The left outer wing of a drone is a foam moulding, open underneath, that needs closing once its spar and leads are in. Take x outboard from the wing joint and y aft from the main spar. Foam ribs 5 mm thick stand at 36 mm pitch from x 19 to 651, with one wider bay for the servo. A 14 mm spar sleeve lies on the chord plane from x 0 to 480. A 12.8 mm socket lies at y 120 as far as x 62. A servo frame, 50 x 47 mm, comes through at x 299, y 82, and an airspeed sensor, 30 x 22 mm, at x 217, y 58. The aileron's gap is at y 152, from x 218 to 605. The wing tapers from 33 to 24 mm thick. The outside must follow the aerofoil and bear a 50 N thumb; 200 a year.

It has to match a moulded foam wing in shape, stiffness and glue, so it is moulded in the same bead foam. It is 5 mm thick, to span the roughly 31 mm between ribs under a thumb; the wider bay ahead of the servo needs a test. The outside is the wing's own lower surface.

The sheet runs from x 18 to 654 and stops short of the aileron, so the hinge line stays in the main moulding. Its rear inner corner is notched, because the rear spar's socket lies there.

Toward the tip the wing gets thinner while the sleeve doesn't: at x 480 a plain skin would meet it by about 0.7 mm. A bed 1 mm deep and about 9 mm wide, from x 299 outward, gives the room without thinning the rest. Windows for servo frame and sensor are moulded in, and drafted edges guide the skin into its rebate.

CAD program (FreeCAD, mm):

```python
"""Left wing skin, as it lies in the wing. x runs outboard from the aircraft's middle, with the wing joint at x 341;
y runs aft, with the main spar at y 30; z = 0 is the chord plane, and the outside faces down."""

import math
import FreeCAD as App
import Part
from FreeCAD import Vector

DRAFT = 1.5  # of the foam mouldings
GLUE = 0.1  # bond line
PLAY = 0.2  # the least clearance of printed and cut pieces
JOINT_X = 341
PANEL = [(JOINT_X, -66, 251, 33, 0), (650, -41, 237, 29, 0), (950, -17, 222, 25, 0), (980, -14, 220, 24, 0),
         (1007, -3, 217, 22, 1), (1025, 25, 213, 18, 3), (1037, 62, 208, 13, 7), (1045, 112, 199, 5, 12)]
CAMBER, EDGE_T = 0.01, 3  # the trailing edge is blunt
MAIN_Y = 30
SLEEVE_L = 480
SKIN_T = 5
SPAR_BED = (1, 8)
WING_SKIN = [(359, -51), (995, 8), (995, 148), (900, 163), (544, 163), (544, 185),
             (408, 185), (408, 138), (359, 138)]  # the lower skin, notched for the rear spar's socket
AILERON_Y = 182
AILERON_SERVO_X = 640
PITOT_AT = (558, 88, -11.2)
PITOT_BOX = (30, 22, 10)
SERVO_Y = -62
SERVO_L = 29
SERVO_AXIS = 6.5
SERVO_MID = SERVO_Y + SERVO_AXIS - SERVO_L / 2
FRAME_SIZE = (50, 47)


def faired(rows, count):
    """Rows at even steps on curves that pass through the given ones without overshoot."""
    steps = [math.hypot(b[0] - a[0], max(abs(v - u) for u, v in zip(a[1:], b[1:]))) for a, b in zip(rows, rows[1:])]
    rates = [[(v - u) / h for u, v in zip(a, b)] for a, b, h in zip(rows, rows[1:], steps)]
    inner = [[2 * p * q / (p + q) if p * q > 0 else 0 for p, q in zip(a, b)] for a, b in zip(rates, rates[1:])]
    slopes, marks, out = [rates[0], *inner, rates[-1]], [sum(steps[:i]) for i in range(len(steps) + 1)], []
    for i in range(count):
        s = i * marks[-1] / (count - 1)
        k = min(sum(mark <= s for mark in marks), len(steps)) - 1
        t, h = (s - marks[k]) / steps[k], steps[k]
        out.append([(1 + 2 * t) * (1 - t) ** 2 * a + t * (1 - t) ** 2 * h * p + t * t * (3 - 2 * t) * b + t * t * (t - 1) * h * q
                    for a, b, p, q in zip(rows[k], rows[k + 1], slopes[k], slopes[k + 1])])
    return out


def aerofoil(x, front, back, thick, rise, camber, edge=EDGE_T):
    """A four-digit section with a blunt trailing edge; nose and tail lie on the chord line."""
    chord, points = back - front, []
    for k in range(-12, 13):
        u = 1 - math.cos(k * math.pi / 24)
        half = 5 * (thick - 0.3 * edge) * (0.2969 * u ** 0.5 - 0.126 * u - 0.3516 * u ** 2 + 0.2843 * u ** 3 - 0.1036 * u ** 4) + edge / 2 * u
        points.append(Vector(x, front + chord * u, rise + 4 * camber * chord * u * (1 - u) + math.copysign(half, k)))
    curve = Part.BSplineCurve()
    curve.interpolate(Points=points, Parameters=[float(i) for i in range(25)])
    return Part.Wire([curve.toShape(), Part.makeLine(points[-1], points[0])])


def panel_skin():
    return Part.makeLoft([aerofoil(*row, CAMBER) for row in faired(PANEL, 44)], True, False, False, 8)


def pocket(xs, ys, z, depth, draft=DRAFT):
    """A drafted pocket whose floor lies at z and which opens upwards."""
    flare = depth * math.tan(math.radians(draft))
    wires = []
    for level, more in ((z, 0), (z + depth, flare)):
        (x0, x1), (y0, y1) = wider(xs, more), wider(ys, more)
        wires.append(Part.makePolygon([Vector(x0, y0, level), Vector(x1, y0, level), Vector(x1, y1, level),
                                       Vector(x0, y1, level), Vector(x0, y0, level)]))
    return Part.makeLoft(wires, True, True)


def wider(span, by=GLUE):
    return span[0] - by, span[1] + by


def around(middle, size):
    return middle - size / 2, middle + size / 2


def skin_prism(outline, taper):
    """A lower skin's outline, raised from under the panel to its chord plane."""
    base, low, high = -20, -15, 0  # the outline is drawn at base; the panel lies wholly above low
    slope = math.tan(math.radians(taper))
    up = Vector(0, 0, 1)
    corners = [Vector(x, y, base) for x, y in outline]
    inward = [up.cross(b - a).normalize() for a, b in zip(corners, corners[1:] + corners[:1])]

    # Each corner has one sloping edge, or two with a cone between them where the outline turns inwards
    rails, faces = [], []
    for corner, m, n in zip(corners, inward[-1:] + inward[:-1], inward):
        if m.cross(n).z > 0:
            leans = [(m + n) * (1 / (1 + m.dot(n)))]
        else:
            leans = [m, n]
        ends = [[corner + (lean * slope + up) * (z - base) for z in (low, high)] for lean in leans]
        rails.append(ends)
        if len(ends) == 2:
            faces.append(Part.makeLine(*ends[1]).revolve(corner, up, math.degrees(m.getAngle(n))))
    for a, b in zip(rails, rails[1:] + rails[:1]):
        (a0, a1), (b0, b1) = a[-1], b[0]
        faces.append(Part.Face(Part.makePolygon([a0, b0, b1, a1, a0])))

    caps = []
    for z in (low, high):
        rim = [e for f in faces for e in f.Edges if abs(e.CenterOfMass.z - z) < 0.001]
        caps.append(Part.Face(Part.Wire(Part.sortEdges(rim)[0])))
    return Part.Solid(Part.Shell(faces + caps))


def make_left_wing_skin():
    """The lower skin, its outside trimmed by the panel's surface: with windows for servo and sensor, and a bed for the spar's sleeve."""
    skin = panel_skin()
    servo = around(AILERON_SERVO_X, FRAME_SIZE[0]), around(AILERON_Y + SERVO_MID, FRAME_SIZE[1])
    pitot = around(PITOT_AT[0], PITOT_BOX[0] + 2 * PLAY), around(PITOT_AT[1], PITOT_BOX[1] + 2 * PLAY)
    sleeve = (AILERON_SERVO_X, JOINT_X + SLEEVE_L + 1), around(MAIN_Y, SPAR_BED[1])
    from_above = lambda xs, ys: pocket(wider(xs), wider(ys), -20, 22)
    bed = from_above(*sleeve).common(skin.translated(Vector(0, 0, SKIN_T - SPAR_BED[0])))
    sheet = skin_prism(WING_SKIN, DRAFT)
    for room in (from_above(*servo), from_above(*pitot), skin.translated(Vector(0, 0, SKIN_T)), bed):
        sheet = sheet.cut(room)
    return sheet.common(skin)


result = make_left_wing_skin()
Part.show(result)
```
